Between a vacuum pump's cylinder and its hose adapter sits a flange that also provides the seat for the inlet's non-return valve. From its lower face and the inlet axis: below, the cylinder offers a flat top at least 56 mm wide and 65 mm long round a 34 mm valve room, where a rubber-faced disc 26 mm across closes upward with a net 0.038 N, drops 4 mm and must open at under 1 mbar; above, a G1/2 adapter with a 28 mm shoulder on a 2 mm O-ring of 21 mm bore reaches 17.5 mm down and clamps a 19 mm wire screen, 0.5 mm thick. We need 3,000 a year, tight against full vacuum, carrying the customer's line, in damp air and oil mist.

The seat comes first. The throat is 16 mm, but a recess 23 mm wide and 1 mm deep lets the line's pressure act on 415 mm² of the disc, so 0.038 N gives way at 0.9 mbar. Sealing at the throat's own edge would leave 201 mm² and take 1.9 mbar. At full drop the seat's edge opens π × 23 × 4 = 289 mm², more than the throat.

The screen rests on a ledge 3 mm above the lower face. Adding 0.5 mm of screen and 17.5 mm of adapter makes the boss 21 mm high. It is 33 mm across at the top, which leaves 3.4 mm of wall outside the O-ring's recess.

The plate is 56 mm square and 7 mm thick, with four screws at its corners. A groove just outside the valve room is 1.5 mm deep and squeezes a 2 mm ring by 25%.

More than half of a solid 56 × 56 × 21 mm block would become chips, so the part is gravity die cast in A356 with 2° of draft. Faces, seats, bores and thread are then machined.

The model, in OpenSCAD:

```openscad
// Inlet flange.

$fn = 96;

DIE_DRAFT = 2;
G12 = 20.955;
TAP_DRILL_G12 = 19;
CLEAR_M5 = 5.5;
GROOVE_W = 2.7;
GROOVE_H = 1.5;
INLET_W = 56;
INLET_SCREWS = [for (x = [-20, 20], y = [-20, 20]) [x, y]];
PLATE_T = 7;
BOSS_D = 33;
BOSS_H = 21;
SEAT_D = 16;
LEDGE_H = 3;
INLET_RING = 38;
RING_RECESS = 26.2;
INLET_TAP = 15;
SEAT_RECESS = [23, 1];

CORNER_R = 4;
BOSS_FILLET = 2;
eps = 0.01;

module ring(bore, outside, height) {
    difference() {
        cylinder(d = outside, h = height);
        translate([0, 0, -eps]) cylinder(d = bore, h = height + 2 * eps);
    }
}

// Rounded square plate, drafted on all sides
module plate() {
    c = INLET_W / 2 - CORNER_R;
    hull()
        for (x = [-c, c], y = [-c, c])
            translate([x, y, 0])
                cylinder(r1 = CORNER_R, r2 = CORNER_R - PLATE_T * tan(DIE_DRAFT), h = PLATE_T);
}

// Drafted boss with a fillet at its foot, rooted in the plate
module boss() {
    foot_r = BOSS_D / 2 + 0.5;
    top_r = foot_r - (BOSS_H - PLATE_T) * tan(DIE_DRAFT);
    fillet_x = foot_r - BOSS_FILLET * tan(DIE_DRAFT) + BOSS_FILLET / cos(DIE_DRAFT);
    fillet_z = PLATE_T + BOSS_FILLET;
    steps = 24;
    rotate_extrude()
        polygon(concat(
            [[0, PLATE_T - 1], [fillet_x, PLATE_T - 1]],
            [for (i = [0 : steps])
                let (a = 270 - i * (90 - DIE_DRAFT) / steps)
                [fillet_x + BOSS_FILLET * cos(a), fillet_z + BOSS_FILLET * sin(a)]],
            [[top_r, BOSS_H], [0, BOSS_H]]
        ));
}

module inlet_casting() {
    union() {
        plate();
        boss();
    }
}

// Hole from the top of the boss down to height z
module bore_down_to(z, d) {
    translate([0, 0, z]) cylinder(d = d, h = BOSS_H - z + eps);
}

difference() {
    inlet_casting();

    // Seat bore, tap drill and ring recess
    bore_down_to(-eps, SEAT_D);
    bore_down_to(LEDGE_H, TAP_DRILL_G12);
    bore_down_to(BOSS_H - INLET_TAP, G12);
    bore_down_to(BOSS_H - GROOVE_H, RING_RECESS);

    // Seat recess and ring groove in the underside
    translate([0, 0, -eps]) {
        cylinder(d = SEAT_RECESS[0], h = SEAT_RECESS[1] + eps);
        ring(INLET_RING, INLET_RING + 2 * GROOVE_W, GROOVE_H + eps);
    }

    // Screw holes
    for (p = INLET_SCREWS)
        translate([p[0], p[1], -eps])
            cylinder(d = CLEAR_M5, h = PLATE_T + 2 * eps);
}
```
